Closes the rear of a plastic valve body and backs the spring that seats its plug. Distances are from the body's rear face, positive into the body.

- Body: M14 x 1 thread, 6 deep. Leaked reagent must not pass this joint.
- Stem: 6 mm, with a 10.2 mm flange from 3.8 to 4.8. It may run 0.3 off centre.
- Thrust washer, 10 mm across, from 3.3 to 3.8.
- Spring, 9.2 mm across, from 3.3 to -3.2, with 50 N.
- Floating seal ring, 9.4 mm across, from -3.2 to -5.7. It seals on a flat floor and needs 0.3 all round.
- Room behind the body: 16 mm bore to -4.7, then 12 mm bore. A turning coupler begins at -7.5.
- It must come out with a spanner. 800 a year.

The room behind the body gives the outline: a 15.6 mm head, 4.2 mm long, in the wide bore, then an 11.6 mm nose in the narrow one, each with 0.2 mm all round. The nose ends at -6.7, 0.8 mm short of the coupler.

Inside, a 10 mm bore guides the floating ring and ends in a 1 mm floor at -5.7. The stem passes through a 6.6 mm hole. The mouth is opened to 10.8 mm for the stem's flange. Each of these leaves the stem and ring their 0.3 mm.

Walls are down to 0.8 mm in the nose, so the part is turned from stainless 303 and passivated, which also stands up to leaked water and most solvents. Salt solutions pit 303, so a pump that handles them needs this part in 316.

The head's front face seals on the body. A 12.6 mm relief behind the thread lets it seat fully. Two flats 14 mm apart are milled only 3 mm along the head, so the rim next to the seal stays whole.

The model, in FreeCAD:

```python
"""Valve retainer. Its head seals on the body's rear face, z = 0, and is clear of the 16 mm bore behind the body all round."""

import FreeCAD as App
import Part
from FreeCAD import Vector

LEAD = 0.3  # lead-in chamfer of bores and spigots
WASHER_T = 0.5
RETAINER_THREAD = 14
PLUG_AT = 4.8
STEM_D = 6
STEM_FLANGE_D = 10.2
STEM_FLANGE_T = 1
SPRING_L = 6.5
GLAND_D = 9.4
GLAND_L = 2.5
STEM_FLOAT = 0.3
RETAINER_HEAD_D, RETAINER_HEAD_L, RETAINER_L, RETAINER_FLATS = 15.6, 4.2, 5, 14
RETAINER_NOSE_D, RETAINER_MOUTH_L, RETAINER_FLOOR_T = 11.6, 2.5, 1
RETAINER_MOUTH_D, RETAINER_BORE, STEM_BORE = (d + 2 * STEM_FLOAT for d in (STEM_FLANGE_D, GLAND_D, STEM_D))
RETAINER_FLAT_L, RETAINER_RELIEF_D, RETAINER_RELIEF_L = 3, 12.6, 1.5
STEM_AT = PLUG_AT - STEM_FLANGE_T
SPRING_AT = STEM_AT - WASHER_T - SPRING_L
GLAND_AT = SPRING_AT - GLAND_L
RETAINER_END = GLAND_AT - RETAINER_FLOOR_T


def drill(shape, z, d, depth, lead=0.0):
    """Flat bottomed hole on the Z axis, from a face at height z down."""
    shape = shape.cut(Part.makeCylinder(d / 2, depth, Vector(0, 0, z - depth)))
    if lead:
        shape = shape.cut(Part.makeCone(d / 2, d / 2 + lead, lead, Vector(0, 0, z - lead)))
    return shape


def turned(profile):
    """Revolves (diameter, z) points about Z."""
    points = [Vector(d / 2, 0, z) for d, z in profile]
    section = Part.Face(Part.makePolygon(points + points[:1]))
    return section.revolve(Vector(0, 0, 0), Vector(0, 0, 1), 360)


RETAINER_PROFILE = [(0, RETAINER_END), (RETAINER_NOSE_D - 2 * LEAD, RETAINER_END), (RETAINER_NOSE_D, RETAINER_END + LEAD), (RETAINER_NOSE_D, -RETAINER_HEAD_L),
                    (RETAINER_HEAD_D, -RETAINER_HEAD_L), (RETAINER_HEAD_D, 0), (RETAINER_RELIEF_D, 0), (RETAINER_RELIEF_D, RETAINER_RELIEF_L),
                    (RETAINER_THREAD, RETAINER_RELIEF_L), (RETAINER_THREAD, RETAINER_L - 0.6), (RETAINER_THREAD - 1.2, RETAINER_L), (0, RETAINER_L)]

part = turned(RETAINER_PROFILE)
part = drill(part, RETAINER_L, RETAINER_MOUTH_D, RETAINER_MOUTH_L, LEAD)
part = drill(part, RETAINER_L, RETAINER_BORE, RETAINER_L - GLAND_AT)
part = drill(part, GLAND_AT, STEM_BORE, RETAINER_FLOOR_T)
for s in (-1, 1):
    corner = Vector(-RETAINER_HEAD_D / 2, s * (RETAINER_FLATS + 4) / 2 - 2, -RETAINER_HEAD_L)
    part = part.cut(Part.makeBox(RETAINER_HEAD_D, 4, RETAINER_FLAT_L, corner))

result = part.removeSplitter()
Part.show(result)
```
